A plastic tower at the back of a robot hangs on a sheet-metal mast inside it. This part joins the two.

Datum: the mast's middle line and its upper end.

- The mast's front is 112 mm wide over its rounded edges and 3 mm thick. It has 5.5 mm holes 40 mm either side, 17 and 81 mm down; M5 screws enter from behind.
- The tower's front wall is 4 mm thick. It has holes 60 mm either side at the same heights; M5 screws enter from the front, where no hand reaches behind them.
- The tower can be placed to suit this part's thickness, up to 8 mm. Inside it is 142 mm wide.
- An emergency-stop button on the tower's back, 5 mm below the mast's end, may be struck forward with 200 N.
- Dry, inside the tower. 150 a year.

The tower's holes lie outside the mast's edges, so the tower cannot be screwed to the mast directly. A flat plate bridges them, and all eight M5 threads are tapped in it. Nobody then has to hold a nut inside the tower.

The threads set the thickness. In 6.35 mm aluminium an M5 screw can engage more than its own diameter, which 3 mm sheet would not allow. A blow of 200 N on the button pulls mainly on the upper tower screws: 200 × 76 / 64 = 238 N, or 119 N each, little for M5.

The plate is 132 × 95 mm. That leaves 6 mm from the outer holes' centres to the edge, and 5 mm to the tower's wall on each side. Its top is level with the mast's. It is laser cut from 5052 and tapped in a jig, with no bends.

The model, in build123d:

```python
"""Tower plate, drawn where it sits in the robot: the origin lies on the floor under the drive axle, z is up and the front faces -y. The mast's middle line is at x = 0, and its upper end at z = 800."""

from build123d import *

CUT = Mode.SUBTRACT
SIDES = (-1, 1)
PY = Vector(0, 1, 0)
PZ = Vector(0, 0, 1)
T_STOUT = 3.04
T_DECK = 6.35
TOWER_WALL = 4
TOWER_HIGH = (398, 520)
TOWER_SCREW_X, TOWER_SCREW_Z = 60, (719, 783)
MAST_TOP = 800
TOWER_PLATE_X, TOWER_PLATE_LOW, TOWER_PLATE_SCREW_X = 66, 705, 40


def mid(pair):
    return (pair[0] + pair[1]) / 2


def at(x, y, z, way=PZ):
    """A place whose z points along way."""
    return Plane((x, y, z), z_dir=way).location


def outline(points, inset=0.0):
    """A face through (x, y) or (x, y, r), where r rounds the corner and -r chamfers it, set in all round by inset."""
    with BuildSketch() as face:
        Polygon(*[p[:2] for p in points], align=None)
        for x, y, r in [p for p in points if len(p) > 2 and p[2]]:
            corner = face.vertices().sort_by_distance((x, y, 0))[0]
            fillet(corner, r) if r > 0 else chamfer(corner, -r)
        if inset:
            offset(amount=-inset, kind=Kind.INTERSECTION)
    flat = face.sketch.face()
    return flat if flat.normal_at().Z > 0 else -flat


def rounded(width, height, radius):
    return outline([(i * width / 2, j * height / 2, radius) for i, j in ((-1, -1), (1, -1), (1, 1), (-1, 1))])


def pierce(places, d, reach=8):
    """Holes through a thin wall, reach to both sides of places."""
    with Locations(*places):
        Cylinder(d / 2, 2 * reach, mode=CUT)


TOWER_SCREWS = [at(s * TOWER_SCREW_X, TOWER_HIGH[0], z, -PY) for s in SIDES for z in TOWER_SCREW_Z]
MAST_Y = TOWER_HIGH[0] + TOWER_WALL + T_DECK
TOWER_PLATE_SCREWS = [at(s * TOWER_PLATE_SCREW_X, MAST_Y + T_STOUT, z, PY) for s in SIDES for z in TOWER_SCREW_Z]

with BuildPart() as plate:
    extrude(Plane.XZ.offset(-MAST_Y) * Pos(0, mid((TOWER_PLATE_LOW, MAST_TOP))) * rounded(2 * TOWER_PLATE_X, MAST_TOP - TOWER_PLATE_LOW, 4), T_DECK)
    pierce(TOWER_SCREWS + TOWER_PLATE_SCREWS, 5, 12)

result = plate.part
```
